Design the shaft of an outrunner motor that drives a drone's propeller directly. Heights are from the motor's mounting face.

- Bearings: two 6003, bore 17 mm, at 4 to 14 and 34 to 44 mm. A sleeve separates their inner rings.
- Rotor bell: bore 21 mm from 48 mm up to the hub face at 75 mm, with a recess 25.5 mm wide and 3 mm deep at the top.
- Propeller plate: 4.76 mm thick, on the hub face, with a 14 mm hole that the shaft must centre.

The propeller is screwed to the bell, so drive torque bypasses the shaft. Thrust is about 340 N in a hard pull-up. Half of the motors hang upside down, so it acts either way. 2,100 rpm, spray and dust. The bell must come off for repair with the shaft in it. 160,000 a year.

Thrust in both directions and a well-centred propeller decide this shaft. It is turned from 420 stainless, which resists spray and can be hardened. The bearing seat and bell seat are then ground in one holding, so they share one axis.

The bearing seat is 17.006 mm, a light k5 fit. The bell seat is 21.05 mm, pressed into the 21 mm bore. The step between them rests on the upper bearing at 44 mm and takes thrust toward the mount.

For thrust the other way, a 25 mm head holds the bell, and a circlip under the lower bearing holds the shaft. Its groove is 16.2 mm across and 1.1 mm wide. With the circlip off, bell and shaft can be pressed out together.

The head ends 0.3 mm below the hub face, so the plate seats on the bell. A 13.97 mm pilot rises to 79 mm and centres the plate without standing above it.

CAD program (build123d, mm):

```python
"""Motor shaft."""

from build123d import *

HUB_Z = 75
SHAFT_D, SHAFT_SEAT, SHAFT_HEAD, SHAFT_HEAD_H, SHAFT_END = 17, 21, 25, 3, 1
BEARING_H = 10
BEARING_Z = (4, 34)
PILOT_D = 13.97
PILOT_TOP = HUB_Z + 4
GROOVE_D, GROOVE_W = 16.2, 1.1  # DIN 471 groove for a 17 mm shaft


def outline(points, r=0):
    """A sketch through (x, y) or (x, y, corner radius)."""
    with BuildSketch() as sketch:
        area = sum(p[0] * q[1] - q[0] * p[1] for p, q in zip(points, [*points[1:], points[0]]))
        Polygon(*[p[:2] for p in (points if area > 0 else points[::-1])], align=None)
        for p in points:
            if radius := p[2] if len(p) > 2 else r:
                fillet(sketch.vertices().sort_by_distance((p[0], p[1], 0))[0], radius)
    return sketch.sketch.face()


def spun(profile, at=Plane.XY):
    """A solid of revolution about z from (r, z) or (r, z, corner radius)."""
    return at * Solid.revolve(Plane.XZ * outline(profile), 360, Axis.Z).rotate(Axis.Z, 11)


def turn(profile, at=Plane.XY, mode=Mode.ADD):
    add(spun(profile, at), mode=mode)


def band(inner, outer, z0, z1):
    """The profile of a plain ring, by its diameters."""
    return [(inner / 2, z0), (outer / 2, z0), (outer / 2, z1), (inner / 2, z1)]


def shaft_profile(stock=0):
    """Both seats are ground: 17 k5, and a press fit in the bell."""
    r, seat, head, shoulder = SHAFT_D / 2 + 0.003 + stock, SHAFT_SEAT / 2 + 0.025 + stock, SHAFT_HEAD / 2, BEARING_Z[1] + BEARING_H
    return [(r - stock - 0.5, SHAFT_END), (r, SHAFT_END + stock + 0.5), (r, shoulder), (seat - stock - 0.5, shoulder), (seat, shoulder + 2 * stock + 1),
            (seat, HUB_Z - SHAFT_HEAD_H), (head, HUB_Z - SHAFT_HEAD_H), (head, HUB_Z - 0.3)]


with BuildPart() as shaft:
    turn([(0, SHAFT_END), *shaft_profile(), (PILOT_D / 2, shaft_profile()[-1][1]), (PILOT_D / 2, PILOT_TOP - 0.5), (PILOT_D / 2 - 0.5, PILOT_TOP), (0, PILOT_TOP)])
    turn(band(GROOVE_D, SHAFT_D + 2, BEARING_Z[0] - GROOVE_W, BEARING_Z[0]), mode=Mode.SUBTRACT)

result = shaft.part
```
